- Right outer side of a benchtop oven's cabinet, 400 mm deep. People touch it and wipe it; wiring and hot insulation lie behind.
- Datum: cabinet's middle, bench, cabinet's front edge.
- Frame: its faces lie 228.3 mm from the middle, with pilot holes for 4.2 mm tapping screws. They are 24 and 384 mm back at heights 76, 288 and 500 mm, and 124 and 284 mm back at height 28 mm.
- The front plate lies 8 mm back. Its top flange and the back panel's end 211 mm from the middle.
- Roof sheet: edge 230 mm from the middle, underside at 570.8 mm. Its front edge is folded under, down to 568.3 mm, leaving a slot 1.3 mm high; the fold's lower leg is cut away over the last 4 mm.
- Roof and sides lift off as one. The floor's underside is at 12 mm.
- Two screws earth it, by toothed washers under their heads that bite through the paint. Yearly need: 800.

This is a large cover with almost no load, so I cut it by laser from 1.2 mm steel DC01, bend it, and paint it once it is joined to the roof.

With its outer face at 230 mm, it has 0.5 mm of play to the frame, which takes up paint and bending errors. Eight 4.8 mm holes clear the tapping screws.

The top is bent in by 18 mm under the roof. That leaves about 15 mm of flat for spot welds, and ends 1 mm short of the panels' flanges. At the front, this 1.2 mm flange slips into the roof's 1.3 mm slot.

The front edge is folded back inside, so no cut edge meets a hand there. The lower and rear edges stay cut, and hands reach them when the oven is lifted or turned, so they are deburred and rounded by about 0.3 mm before bending. The hem is 3.7 mm thick and overlaps the front plate by 2 mm, which hides the play beside it. Its leg stops 0.5 mm before the plate. The hem ends at height 568 mm, 0.3 mm under the roof's own.

The model, in build123d:

```python
"""Wrapper right. x = 0 is its outer face, 230 from the cabinet's middle; y = 0 is the cabinet's front edge; z = 0 is its lower edge, 12 above the bench."""

from build123d import *

UP = (0, 0, 1)
BACK = (0, 1, 0)
RIGHT = (1, 0, 0)
SHEET = 1.2
BEND_R = 1.5
TAPPING_CLEAR = 4.8
DEPTH = 400
HEIGHT = 560
RECESS = 8  # the front plate lies behind the wrapper's hem
WRAPPER_PLAY = 0.5  # between the wrapper and what it covers, at each side, the top and the hems; room for paint and bending
HEM_R, HEM_NOTCH = 0.65, 4
WRAPPER_LAP = 18  # top and sides are three sheets, lapped and spot welded at the corners
FOOT_H = 12
FRONT_SCREWS = [(RECESS + 16, z) for z in (76, 288, 500)]  # y, z on each side; so far under the top corners the sides spring in by their play
BACK_SCREWS = [(DEPTH - 16, z) for _, z in FRONT_SCREWS]
BASE_SCREWS = [(y, 28) for y in (124, 284)]
WRAPPER_SCREWS = FRONT_SCREWS + BACK_SCREWS + BASE_SCREWS


def across(axis, offset):
    """The sketch plane square to an axis; its coordinates are the other two, in the order x, y, z."""
    return {"x": Plane.YZ.offset(offset), "y": Plane.XZ.offset(-offset), "z": Plane.XY.offset(offset)}[axis]


def outline(plane, points):
    """A polygon of (u, v) corners; a third number rounds that corner."""
    with BuildSketch(plane) as sketch:
        Polygon(*[p[:2] for p in points], align=None)
        for u, v, radius in (p for p in points if len(p) == 3):
            fillet(sketch.vertices().sort_by_distance((u, v, 0))[0], radius)
    return sketch.sketch


def bent(path, thickness, radius=BEND_R):
    """The section of a sheet with square bends: path is one face, and the metal lies to its left."""
    ways = [(Vector(b) - Vector(a)).normalized() for a, b in zip(path, path[1:])]
    lefts = [Vector(-w.Y, w.X) * thickness for w in ways]
    near, far = [path[0]], [tuple(Vector(path[0]) + lefts[0])[:2]]
    for k, corner in enumerate(path[1:-1]):
        radii = (radius + thickness, radius) if ways[k].cross(ways[k + 1]).Z > 0 else (radius, radius + thickness)
        near.append((*corner, radii[0]))
        far.append((*tuple(Vector(corner) + lefts[k] + lefts[k + 1])[:2], radii[1]))
    return near + [path[-1], tuple(Vector(path[-1]) + lefts[-1])[:2]] + far[::-1]


def prism(axis, points, start, end, mode=Mode.ADD):
    extrude(outline(across(axis, start), points), end - start, dir={"x": RIGHT, "y": BACK, "z": UP}[axis], mode=mode)


def rounds(axis, d, centres, start, end, mode=Mode.ADD):
    with BuildSketch(across(axis, start)) as sketch:
        with Locations(*centres):
            Circle(d / 2)
    extrude(sketch.sketch, end - start, dir={"x": RIGHT, "y": BACK, "z": UP}[axis], mode=mode)


def holes(axis, d, centres, start, end):
    rounds(axis, d, centres, start, end, Mode.SUBTRACT)


HEM_NOSE = HEM_R + SHEET


def hem(origin, way, length):
    """The wrapper's front edge, folded back inside to just short of the front plate."""
    with BuildSketch(Plane(origin, x_dir=BACK, z_dir=way)) as sketch:
        for radius, mode in ((HEM_NOSE, Mode.ADD), (HEM_R, Mode.SUBTRACT)):
            Circle(radius, mode=mode)
            Rectangle(RECESS - WRAPPER_PLAY - HEM_NOSE, 2 * radius, align=(Align.MIN, Align.CENTER), mode=mode)
    extrude(sketch.sketch, length)


top = HEIGHT - SHEET
with BuildPart() as part:
    prism("y", bent([(0, 0), (0, top), (-WRAPPER_LAP, top)], SHEET), HEM_NOSE, DEPTH)
    hem((-HEM_NOSE, HEM_NOSE, 0), UP, HEIGHT - HEM_NOTCH)
    holes("x", TAPPING_CLEAR, [(y, z - FOOT_H) for y, z in WRAPPER_SCREWS], -SHEET, 0)

result = part.part
```
